- The surface that the right thigh sits on, in a seat worn behind the legs; 1,000 a year.
- Datum: the knee hinge, with the supporting bar level.
- Bar: 34 mm wide, top face 33 mm up, ending 288 mm back. It has M4 threads 9 mm each side of its middle, 228 and 264 mm back.
- The pan must fit three thigh lengths, 12 mm apart, by moving rearward on the same threads.
- A loose 4 mm cross pin, 32 mm long, slides in the bar 24.5 mm up, between 215 and 247 mm back. It must not escape sideways at any setting.
- Webbing: a 38 mm thigh strap, one end each side of the bar; and a 20 mm hanger on the outer side, whose hem holds a 6 mm rod that must not pull through.
- Room: 60 mm inward from the bar's middle, because the other leg passes; 110 mm outward.
- Load: 736 N centred 230 mm back, through clothes, for long spells in warm rooms.

The thigh needs width, but the room is on the outer side. The dish therefore reaches 97 mm outward, rising about 18 mm toward its edge, and only 52 mm inward. The rear turns down in a lip, so that this edge does not cut into the sitter. The front edge, 145 mm back, lies under the thigh; level, with only a 1.1 mm round, it would press into it on a long sit. The skin therefore rolls down 2 mm over its front 10 mm, a radius of about 25 mm, and its underside with it, so that it stays 2.8 mm thick. Only over the bar does the underside stay flat, 33 mm up, with the pad run forward; that leaves 2 mm at the edge, and 1.6 mm in the narrow relief over the scar of the bar's gate.

I mould it in PA6, which bends before it cracks. The skin is 2.8 mm thick, and a pad carries it directly on the bar. Seven ribs, 1.8 mm thick, support the overhanging wing; they are deepest at the bar and run out toward the edge. Between them 6 mm vents let heat out, and pins in a two-plate mould form these. Two vents of the rear row stand 13 mm each side of the bar's middle, 1.2 mm clear of the skirts. At 17 mm outward and 16 mm inward the skirts would partly close them, and leave a sliver under 0.7 mm wide in the outer one.

Twelve countersunk holes, three for each screw, give the 12 mm steps. Two skirts straddle the bar with 0.2 mm a side. They are long enough to cover the loose pin's whole path at all three settings.

The hanger's slot is 5.3 mm wide, so the 6 mm rod stays below it. The thigh strap has a slot and a 6 mm bar on each side.

The part in FreeCAD (millimetres):

```python
"""Right pan."""

import math
import FreeCAD as App
import Part
from FreeCAD import Vector

DRAFT = 0.6
PLAY = 0.2
FAR = 500
BAR_X = 17
BAR_TOP = 33
SEAT_SCREWS = (-228, -264)
SCREW_X = 9
HIP_STEP = 12
HIP_STEPS = 3
SLOT_L = 22
SLOT_W = 5.3
PAN_TOP, PAN_T = 37, 2.8
PAN_SECTION = [(-104, 21), (-80, 11.5), (-60, 5.8), (-40, 2), (-20, 0.2), (0, 0), (15, 0.3), (30, 3), (44, 7.5), (60, 14.5)]
PAN_DROP = [(-144, 2.44, 25), (-148, 0.96, 16), (-152, 0.17, 7), (-155, 0, 0), *[(y, 0, 0) for y in range(-162, -271, -18)], (-284, 1, 8), (-298, 4.4, 20), (-311, 11.5, 33), (-322, 20.5, 41), (-332, 30.5, 44)]  # y, drop, slope; the front edge rolls down under the thigh, and the rear in a lip
PAN_PLAN = [(52, -145, 12), (-64, -145, 12), (-64, -212, 22), (-97, -242, 16), (-97, -273, 14), (-60, -293, 28), (-44, -326, 16), (30, -326, 16), (45, -293, 40), (52, -215, 60)]
VENT_D = 6
VENT_ROWS = {-280: (-52, -34, -13, 0, 13, 31), -263: (-60, -43, -27, 28), -246: (-68, -51, -33, 35), -229: (-43, -27, 28), -212: (-51, -33, 35), -195: (-43, -27, 28), -178: (-33, 35), -161: (-43, -27, 28)}
LIP_OVALS, OVAL, OVAL_DEEP = [(-27, -317), (13, -317)], (24, 8), 0.5
WING_OVAL, PAN_SEAM_X, PAN_SEAM_Y, PAN_SEAM_W, PAN_RIM_R = (-88, -258), 22, (-236, -284), 1, 1.1
PAD_Y, SKIRT_Y, SKIRT_LOW, SKIRT_T = (-146, -271), (-165, -311), 22, 2  # the skirts run on under the lip, and carry it
GATE_RELIEF = (5, 82, 0.4)  # in the pad, over the scar of the bar's gate: wide, long and deep
PAN_RIBS, PAN_RIB_FROM, PAN_RIB_PITCH, PAN_RIB_T = (-52, -52, -62, -52, -88, -92, -88), -169.5, 17, 1.8  # how far each runs out under the wing, between the rows of vents
THIGH_Y, THIGH_BARS, PAN_BAR_W, PAN_SLOT_W = -180, ((-61, 42), (49, 45)), 6, 3.6
HANGER_X = -60
HANGER_Y = -224
HANGER_Z = 41.4
ROD_FIN = (9, 6.5)  # before the hanger's slot, width and depth: with the next rib it keeps the rod in the hem
THIGH_W = 38

X, Y, Z = Vector(1, 0, 0), Vector(0, 1, 0), Vector(0, 0, 1)


def cos(angle):
    return math.cos(math.radians(angle))


def tan(angle):
    return math.tan(math.radians(angle))


def outline(u, v, points):
    """A closed outline, in the plane of the directions u and v, through corners (u, v) or (u, v, radius)."""
    corners = [u * p[0] + v * p[1] for p in points]
    runs = []
    for before, here, after, point in zip(corners[-1:] + corners, corners, corners[1:] + corners[:1], points):
        if len(point) == 3:
            radius = point[2]
            back, on = (before - here).normalize(), (after - here).normalize()
            half = back.getAngle(on) / 2
            reach = radius / math.tan(half)
            middle = here + (back + on).normalize() * (radius / math.sin(half) - radius)
            runs.append((here + back * reach, middle, here + on * reach))
        else:
            runs.append((here, None, here))
    edges = []
    for (start, middle, end), following in zip(runs, runs[1:] + runs[:1]):
        if middle is not None:
            edges.append(Part.Arc(start, middle, end).toShape())
        edges.append(Part.LineSegment(end, following[0]).toShape())
    return Part.Face(Part.Wire(edges))


def slab(points, left, right):
    """A side view, drawn across the leg from left to right."""
    return outline(Y, Z, points).translated(X * left).extrude(X * (right - left))


def shaped(points, width):
    """The solid that has this side view and this end view."""
    return slab(points, -FAR / 4, FAR / 4).common(width.translated(Y * -FAR).extrude(Y * (2 * FAR)))


def dish_row(drop, slope, deep):
    return [(x, PAN_TOP + rise - drop - deep / cos(slope)) for x, rise in PAN_SECTION]


def curve(points):
    spline = Part.BSplineCurve()
    spline.interpolate(points)
    return spline.toShape()


def dish(top, bottom):
    """What lies between two depths under the seating face of the left pan."""
    sections = []
    for y, drop, slope in PAN_DROP:
        upper, lower = [[Vector(x, y, z) for x, z in dish_row(drop, slope, deep)] for deep in (top, bottom)]
        sections.append(Part.Wire([
            curve(lower),
            Part.LineSegment(lower[-1], upper[-1]).toShape(),
            curve(upper[::-1]),
            Part.LineSegment(upper[0], lower[0]).toShape(),
        ]))
    return Part.makeLoft(sections, True, False, False, 8)


def rounded_slot(x, y, width, length, radius):
    corners = [(x + i * width / 2, y + j * length / 2, radius) for i, j in ((1, 1), (-1, 1), (-1, -1), (1, -1))]
    return outline(X, Y, corners).extrude(Z * (3 * PAN_TOP))


def pan_holes():
    """The vents of the left pan, and the slots of its thigh strap and its hanger."""
    holes = [Part.makeCylinder(VENT_D / 2, 3 * PAN_TOP, Vector(x, y, 0)) for y, row in VENT_ROWS.items() for x in row]
    for x, _ in THIGH_BARS:
        holes.append(rounded_slot(x - math.copysign(PAN_BAR_W + PAN_SLOT_W, x) / 2, THIGH_Y, PAN_SLOT_W, THIGH_W + 2, 1.2))
    holes.append(rounded_slot(HANGER_X, HANGER_Y, SLOT_W, SLOT_L, 1.5))
    return holes


def pan_saddle():
    """The pad that lies on the thigh bar, and the skirts that straddle it and keep its loose cross pin in."""
    inner, top = BAR_X + PLAY, PAN_TOP - 0.8
    lean = (top - SKIRT_LOW) * tan(DRAFT)
    pad = slab([(PAD_Y[0] - 6, top), (PAD_Y[0], top - 2), (PAD_Y[0], BAR_TOP), (PAD_Y[1] + 1, BAR_TOP), (PAD_Y[1], top)], -inner - 1, inner + 1)  # its front stays under the rolled edge
    side = [(SKIRT_Y[0] + 1, top), (SKIRT_Y[0], SKIRT_LOW, 2), (SKIRT_Y[1] - 2, SKIRT_LOW), *[(y, top - drop) for y, drop, _ in PAN_DROP[::-1] if SKIRT_Y[1] <= y <= PAD_Y[1] + 1]]
    skirt = shaped(side, outline(X, Z, [(inner, top + 1), (inner + lean, SKIRT_LOW - 1), (inner + SKIRT_T, SKIRT_LOW - 1), (inner + SKIRT_T + lean, top + 1)]))
    return pad.multiFuse([skirt, skirt.mirror(Vector(0, 0, 0), X)]).removeSplitter()


def pan_rib(y, tip):
    """Deepest at the skirt, and running out into the wing at x = tip."""
    root, row = -BAR_X - PLAY - SKIRT_T / 2, dish_row(0, 0, PAN_T / 2)

    def middle(x):
        (x0, z0), (x1, z1) = next(pair for pair in zip(row, row[1:]) if pair[0][0] <= x <= pair[1][0])
        return z0 + (z1 - z0) * (x - x0) / (x1 - x0)

    places, deep = [root, *[x for x, _ in row[::-1] if tip + 5 < x < root - 5]], middle(root) - SKIRT_LOW - 0.5
    side = [*[(x, middle(x)) for x in (*places, tip)], *[(x, middle(x) - deep * (x - tip) / (root - tip)) for x in places[::-1]]]
    end = [(y + way * (PAN_RIB_T / 2 + (z - SKIRT_LOW) * tan(DRAFT)), z) for way, z in ((1, SKIRT_LOW), (1, 2 * PAN_TOP), (-1, 2 * PAN_TOP), (-1, SKIRT_LOW))]
    return shaped(end, outline(X, Z, side))


def oval(x, y, turn):
    radius = OVAL[1] / 2
    half = OVAL[0] / 2 - radius
    face = Part.Face(Part.Wire([
        Part.Arc(Vector(half, -radius, 0), Vector(half + radius, 0, 0), Vector(half, radius, 0)).toShape(),
        Part.LineSegment(Vector(half, radius, 0), Vector(-half, radius, 0)).toShape(),
        Part.Arc(Vector(-half, radius, 0), Vector(-half - radius, 0, 0), Vector(-half, -radius, 0)).toShape(),
        Part.LineSegment(Vector(-half, -radius, 0), Vector(half, -radius, 0)).toShape(),
    ]))
    face = face.rotated(Vector(0, 0, 0), Z, turn).translated(Vector(x, y, 0))
    return face.extrude(Z * (2 * PAN_TOP))


def pan_pockets():
    """The ovals on lip and wing, the seams beside the bar, and three countersunk holes for each screw, which set the hip length."""
    marks = [oval(x, y, 0) for x, y in LIP_OVALS]
    marks.append(oval(*WING_OVAL, 90))
    for side in (-1, 1):
        marks.append(Part.makeBox(PAN_SEAM_W, PAN_SEAM_Y[0] - PAN_SEAM_Y[1], 2 * PAN_TOP, Vector(side * PAN_SEAM_X - PAN_SEAM_W / 2, PAN_SEAM_Y[1], 0)))
    skin = dish(-2, OVAL_DEEP)
    pockets = [mark.common(skin) for mark in marks]
    through = 2 * (PAN_TOP - BAR_TOP) + 1
    for x, y in [(side * SCREW_X, y + k * HIP_STEP) for side in (-1, 1) for y in SEAT_SCREWS for k in range(HIP_STEPS)]:  # for ISO 10642 M4
        pockets.append(Part.makeCylinder(2.25, through, Vector(x, y, PAN_TOP - through / 2)))
        pockets.append(Part.makeCone(2, 7, 5, Vector(x, y, PAN_TOP - 2.5)))  # 90 degrees, 9 across at the seat, and running out through the dish
    return pockets


def rod_fin():
    y = HANGER_Y + (SLOT_L + PAN_RIB_T) / 2 + 0.5
    sections = []
    for deep in (0, ROD_FIN[1]):
        a, b = ROD_FIN[0] / 2 - deep * tan(DRAFT), PAN_RIB_T / 2 - deep * tan(DRAFT)
        corners = [Vector(HANGER_X + i * a, y + j * b, HANGER_Z - deep) for i, j in ((1, 1), (-1, 1), (-1, -1), (1, -1))]
        sections.append(Part.makePolygon(corners + corners[:1]))
    return Part.makeLoft(sections, True, True)


def make_left_pan():
    pan = outline(X, Y, PAN_PLAN).extrude(Z * (3 * PAN_TOP))
    pan = pan.common(dish(0, PAN_T))
    seat_faces = sorted(pan.Faces, key=lambda face: face.Area)[-2:]
    pan = pan.makeFillet(PAN_RIM_R, [edge for face in seat_faces for edge in face.Edges])
    pan = pan.cut(pan_holes())
    # over the bar, the underside of the rolled edge stays flat
    pan = pan.cut(Part.makeBox(2 * (BAR_X + 2), 10, PAN_T, Vector(-BAR_X - 2, PAD_Y[0] - 5, BAR_TOP - PAN_T)))
    ribs = [pan_rib(PAN_RIB_FROM - k * PAN_RIB_PITCH, tip) for k, tip in enumerate(PAN_RIBS)]
    pan = pan.multiFuse([pan_saddle(), *ribs]).removeSplitter()
    # the gate relief, out through the front edge
    pan = pan.cut(Part.makeBox(*GATE_RELIEF, Vector(-GATE_RELIEF[0] / 2, PAD_Y[0] - GATE_RELIEF[1] / 2, BAR_TOP)))
    pan = pan.fuse(rod_fin()).removeSplitter()
    return pan.cut(pan_pockets())


result = make_left_pan().mirror(Vector(0, 0, 0), X)
Part.show(result)
```
